Joins a driven wheel to its gearmotor in a small fighting robot. Six a year.

Distances are outward from the collar on the gearmotor's shaft.
- Collar: 7.6 mm in diameter; the hub stops against it.
- Shaft: 5.98 mm, 20.2 mm long, with a flat 0.5 mm deep from 3.5 to 7.9 mm, closed at both ends.
- Screw heads round the shaft: 5.7 mm across, on a 9 mm radius, up to 0.85 mm.
- Wheel: a pocket 22.6 mm in diameter starts at 2.7 mm and ends at 9.7 mm in a 4 mm web. The web has a 10.3 mm middle hole and three 3.4 mm holes on a 16 mm circle, for M3 x 10 screws from outside.
- Torque: 0.55 N m, both ways, with shocks.
- The wheel must come off without disturbing the hub.

The screw heads round the gearmotor's shaft decide the inner end. A 9 mm nose, 1.7 mm long, reaches the collar between them and keeps the 22 mm flange 0.85 mm clear of the heads.

The flange is 8 mm thick and fills the wheel's pocket. Three M3 threads take the wheel, with 6 mm of each screw engaged. At 0.55 N m they share 69 N on their 8 mm radius, 23 N each. A 10 mm spigot, 4 mm long, centres the web.

An M4 set screw enters midway along the flange, over the middle of the flat and between two of the M3 holes. The flat is closed at both ends, so a screw that has loosened by half a turn, 0.35 mm, still keeps the hub on the shaft. After 0.7 of a turn it is clear of the 0.5 mm deep flat and the hub can slide off, so the screw is set with medium threadlocker.

6061-T6 is light and holds these threads. Bore, spigot and face are turned in one chucking, so the hub runs true. The web's 0.3 mm play on the spigot lets the wheel sit up to 0.15 mm off centre.

The part in CadQuery (millimetres):

```python
"""Rear hub. Z points outward from the flange's inner face, which is 1.7 outside the collar."""

from math import cos, radians, sin
import cadquery as cq

LEAD_IN = 0.3
OUTPUT_D = 6
OUTPUT_COLLAR = (7.6, 0.8)
REAR_HUB_Y, REAR_HUB_D, REAR_HUB_T = 82.5, 22, 8
REAR_SPIGOT_D, REAR_SPIGOT_L, REAR_SCREW_R, REAR_NOSE_D = 10, 4, 8, 9
TUB_Y = 80


def polar(r, angle):
    return (r * cos(radians(angle)), r * sin(radians(angle)))


REAR_HOLES = [polar(REAR_SCREW_R, 30 + 120 * k) for k in range(3)]
REAR_NOSE_L = REAR_HUB_Y - TUB_Y - OUTPUT_COLLAR[1]

spigot = cq.Workplane("XY").circle(REAR_SPIGOT_D / 2).extrude(REAR_HUB_T + REAR_SPIGOT_L)
nose = cq.Workplane("XY").circle(REAR_NOSE_D / 2).extrude(-REAR_NOSE_L)
screw_holes = cq.Workplane("XY").pushPoints(REAR_HOLES).circle(1.5).extrude(REAR_HUB_T)
radial_hole = cq.Workplane("XZ", origin=(0, 0, REAR_HUB_T / 2)).circle(2).extrude(-REAR_HUB_D)

hub = (
    cq.Workplane("XY")
    .circle(REAR_HUB_D / 2)
    .extrude(REAR_HUB_T)
    .union(spigot)
    .faces(">Z")
    .edges()
    .chamfer(LEAD_IN)
    .union(nose)
    .faces("<Z")
    .workplane()
    .cskHole(OUTPUT_D, OUTPUT_D + 2 * LEAD_IN, 90)
    .cut(screw_holes)
    .cut(radial_hole)
)

result = hub
```
